We need the outer tube of a small two-pole DC motor, 300 a year. It joins two end shields, carries the field's flux between the poles, and lets a fitter draw brushes out sideways. Lengths run forward from its seam with the front shield; 90° is up.

- Front shield: 30 mm bore, 5.3 deep; M1.6 screws at 0, 90, 180, 270°, at 2.7.
- Rear shield: 28.96 mm plug from -52.3 to -47; flush M2.5 screws at 0 and 180°, at -49.3.
- Terminal block: M2 screws passing into that plug at 49 and 131°, at -48.75.
- Pole shoes: 28 mm back circle, -30.8 to -6.8, at 0 and 180°; flush M2.5 screws at -23.4 and -14.2, which must never loosen.
- Brush holders: both sides, -45 to -41.4, with soldered leads ahead to -37.
- Lead bush: 7.96 mm, at 90°, -40.2.
- Rating plate: M1.6 at 90°, -28.7 and -8.5.

The tube slides into a 32 mm seat, a trough that runs from -35 forward and reaches up only to about 9 mm below the tube's axis. Stall torque, 59 mN m, leaves through the front shield.

The tube must carry flux, so it is mild steel S235, turned and bored from tube and zinc plated. The outside is 31.96 mm to slide into the 32 mm seat. With the 28 mm pole bore that leaves a wall of 1.98 mm, enough to sink the M2.5 heads flush at their middle. Across the tube, the edges of these flat heads stand 0.17 mm above the round, but the seat lies lower and clears them.

Each pole screw has a 7.2 × 1 mm nick across it, 0.6 mm deep. The edge of the screw's head, staked out into both ends of the nick, locks it, and the staked metal lies below the head's face. A slot that stops in line with the nick leaves only 0.2 mm of edge on each side to stake, so the fitter changes that screw for one whose slot stops clear of the nick.

For the brushes I mill both sides away from -45.4 to -36. Two bridges 13 mm wide remain, above and below. The upper one takes the 8 mm bush hole with 2.5 mm left on each side. The stall torque passes forward from the poles, so the bridges carry only the rear shield and what is fixed to it.

The rear bore opens to 29 mm for the plug. In front, a 29.96 mm spigot, 5 mm long, centres the front shield and holds its four M1.6 threads.

The part in build123d (millimetres):

```python
"""Barrel."""

from math import cos, hypot, radians, sin
from build123d import *

def polar(r, angle):
    return r * cos(radians(angle)), r * sin(radians(angle))


SLIDE = 0.04  # play of a spigot, off the shaft
EDGE = 0.3  # lead-in
FINE_EDGE = 0.2
CLEAR = {1.6: 1.8, 2: 2.2, 2.5: 2.7}  # ISO 273 fine, but medium for M1.6
FLAT_HEAD = {1.6: (3, 1), 2: (3.8, 1.2), 2.5: (4.7, 1.5)}  # ISO 2009
SINK_D = {size: size + 2 * high for size, (d, high) in FLAT_HEAD.items()}  # takes a flat head flush
SMALL, MIDDLE, LARGE = 1.6, 2, 2.5  # the three screw sizes
MOTOR_D = 32
BARREL_D = MOTOR_D - SLIDE
BARREL_R = BARREL_D / 2
BARREL_REAR = -52.3
YOKE_BORE = 28
REAR_BORE = 29
SPIGOT_D, SPIGOT_BORE, SPIGOT_L = 30, 26.5, 5
WINDOW_REAR, WINDOW_FRONT, BRIDGE_W = -45.4, -36, 13
POLE_Z, POLE_SCREW_PITCH, POLE_ANGLES = -18.8, 9.2, (0, 180)
POLE_SCREW_Z = (POLE_Z - POLE_SCREW_PITCH / 2, POLE_Z + POLE_SCREW_PITCH / 2)
POLE_SLOT_ANGLES, NICK_L, NICK_DEPTH = (75, 130), 7.2, 0.6  # the nicks' angles from the tube's length; each pole screw's head is staked into both ends of its nick
NICK_W = 1
REAR_SCREW_Z = -49.3
FRONT_SCREW_Z, FRONT_SCREW_ANGLES = 2.7, (0, 90, 180, 270)
BUSH_Z = -40.2
BUSH_D = 8
BARREL = ([(BARREL_D, BARREL_REAR, FINE_EDGE), (BARREL_D, 0), (SPIGOT_D - SLIDE, 0), (SPIGOT_D - SLIDE, SPIGOT_L, EDGE)],
          [(REAR_BORE, BARREL_REAR, EDGE), (REAR_BORE, WINDOW_FRONT + 0.5), (YOKE_BORE, WINDOW_FRONT + 1), (YOKE_BORE, 0.6), (SPIGOT_BORE, 0.6), (SPIGOT_BORE, SPIGOT_L, EDGE)])
LABEL_Z = -18.6
LABEL_PITCH = 20.2
LABEL_SCREW_Z = (LABEL_Z - LABEL_PITCH / 2, LABEL_Z + LABEL_PITCH / 2)
CARRIER_REAR = -52.5
CARRIER_L = 7.5
CARRIER_Z = CARRIER_REAR + CARRIER_L / 2
CARRIER_SCREW_ANGLES = (49, 131)


def corners(profile):
    """The closed half section of a turned piece as (diameter, z), with its chamfers cut."""
    outside, inside = profile
    loop = [*outside, *(reversed(inside) if inside else [(0, outside[-1][1]), (0, outside[0][1])])]
    points = []
    for k, (d, z, *edge) in enumerate(loop):
        if not edge:
            points.append((d, z))
            continue
        for other_d, other_z, *_ in (loop[k - 1], loop[(k + 1) % len(loop)]):
            share = edge[0] / hypot((other_d - d) / 2, other_z - z)
            points.append((d + (other_d - d) * share, z + (other_z - z) * share))
    return points


def half_section(profile):
    with BuildSketch(Plane.XZ) as section:
        with BuildLine():
            Polyline([(d / 2, z) for d, z in corners(profile)], close=True)
        make_face()
    return section.sketch


def radial(angle, r, z):
    """A place on a cylinder: its Z points outward, its X along the motor."""
    return Location(Plane((*polar(r, angle), z), x_dir=(0, 0, 1), z_dir=(*polar(1, angle), 0)))


def sunk_hole(size, sink, depth):
    """A clearance hole for a countersunk screw whose head lies sink below the face."""
    CounterSinkHole(CLEAR[size] / 2, SINK_D[size] / 2 + sink, depth, 90)


with BuildPart() as barrel:
    revolve(half_section(BARREL), Axis.Z)
    with BuildSketch(Plane.XY.offset(WINDOW_REAR)):
        with GridLocations(BRIDGE_W + MOTOR_D, 0, 2, 1):
            Rectangle(MOTOR_D, 2 * MOTOR_D)
    extrude(amount=WINDOW_FRONT - WINDOW_REAR, mode=Mode.SUBTRACT)
    with Locations([radial(a, BARREL_R, z) for a in POLE_ANGLES for z in (*POLE_SCREW_Z, REAR_SCREW_Z)]):
        sunk_hole(LARGE, 0, 4)
    with BuildSketch(*[radial(a, BARREL_R, z) * Rot(0, 0, slot) for a in POLE_ANGLES for z, slot in zip(POLE_SCREW_Z, POLE_SLOT_ANGLES)]):
        SlotOverall(NICK_L, NICK_W)
    extrude(amount=-NICK_DEPTH, mode=Mode.SUBTRACT)
    with Locations([radial(a, BARREL_R, CARRIER_Z) for a in CARRIER_SCREW_ANGLES]):
        Hole(CLEAR[MIDDLE] / 2, 4)
    with Locations([radial(a, BARREL_R, FRONT_SCREW_Z) for a in FRONT_SCREW_ANGLES] + [radial(90, BARREL_R, z) for z in LABEL_SCREW_Z]):
        Hole(SMALL / 2, 4)
    with Locations(radial(90, BARREL_R, BUSH_Z)):
        Hole(BUSH_D / 2, 4)

result = barrel.part
```
